- Joins a shotgun microphone to the top of a slim post on an outdoor robot.
- Post: 10 mm round aluminium bar, upright, plain at its end.
- Microphone: 150 g, 255 mm long, held 38 mm to one side of the post. Its flat bracket is 4 mm thick and 20 mm wide, and has two M4 clearance holes, 10 mm to either side of the post's axis.
- The bracket also turns down beside this part, 15.5 mm from the axis, to 6 mm below the seating face.
- The microphone's direction is set by turning it on the post, and must then survive shaking on stairs.
- 60 needed each year.

Two things meet here, a round bar from below and a flat bracket from above, so a small block with a blind bore does the job. I mill it from 6061 and anodise it.

The block is 30 × 20 mm. Its length stays 0.5 mm inside the bracket's turned-down edge, and its width matches the bracket. At ±10 mm, the M4 threads keep 3 mm of metal to the bore on one side and to the outside on the other.

The height is 14 mm: 10 mm of bore to hold the post upright, and a 4 mm roof to stop it. The bore is 10.1 mm, so the head turns freely for aiming. An M4 set screw from the rear, halfway up the bore, then locks it, with thread lock so that the stairs don't shake it loose; the wall there gives 5 mm of thread.

The model, in build123d:

```python
"""Post head. z is the post's axis, and z = 0 the underside, where the post enters; the bracket seats on the top, at z = 14. The rear is +y."""

from build123d import *

POST_D = 10
POST_HEAD_Z = (260, 274)
POST_SEAT = 10
POST_HEAD = (30, 20)
MIC_SCREWS = (-10, 10)
UP = (Align.CENTER, Align.CENTER, Align.MIN)


def discs(points, diameter, mode=Mode.SUBTRACT):
    with Locations(*points):
        Circle(diameter / 2, mode=mode)


def rods(points, way, diameter, length, mode=Mode.ADD):
    """Cylinders that start at the points and run along way."""
    with Locations(*(Plane(p, z_dir=way) for p in points)):
        Cylinder(diameter / 2, length, align=UP, mode=mode)


def drill(points, way, diameter, depth, mouth=0):
    """Holes that start at the points and run along way; mouth is a 45 degree lead-in."""
    rods(points, way, diameter, depth, Mode.SUBTRACT)
    if mouth:
        with Locations(*(Plane(p, z_dir=way) for p in points)):
            Cone(diameter / 2 + mouth, diameter / 2, mouth, align=UP, mode=Mode.SUBTRACT)


high = POST_HEAD_Z[1] - POST_HEAD_Z[0]
with BuildPart() as part:
    with BuildSketch():
        RectangleRounded(*POST_HEAD, 3)
        discs([(x, 0) for x in MIC_SCREWS], 4)
    extrude(amount=high)
    drill([(0, 0, 0)], (0, 0, 1), POST_D + 0.1, POST_SEAT, 0.4)
    drill([(0, POST_HEAD[1] / 2, POST_SEAT / 2)], (0, -1, 0), 4, POST_HEAD[1] / 2)

result = part.part
```
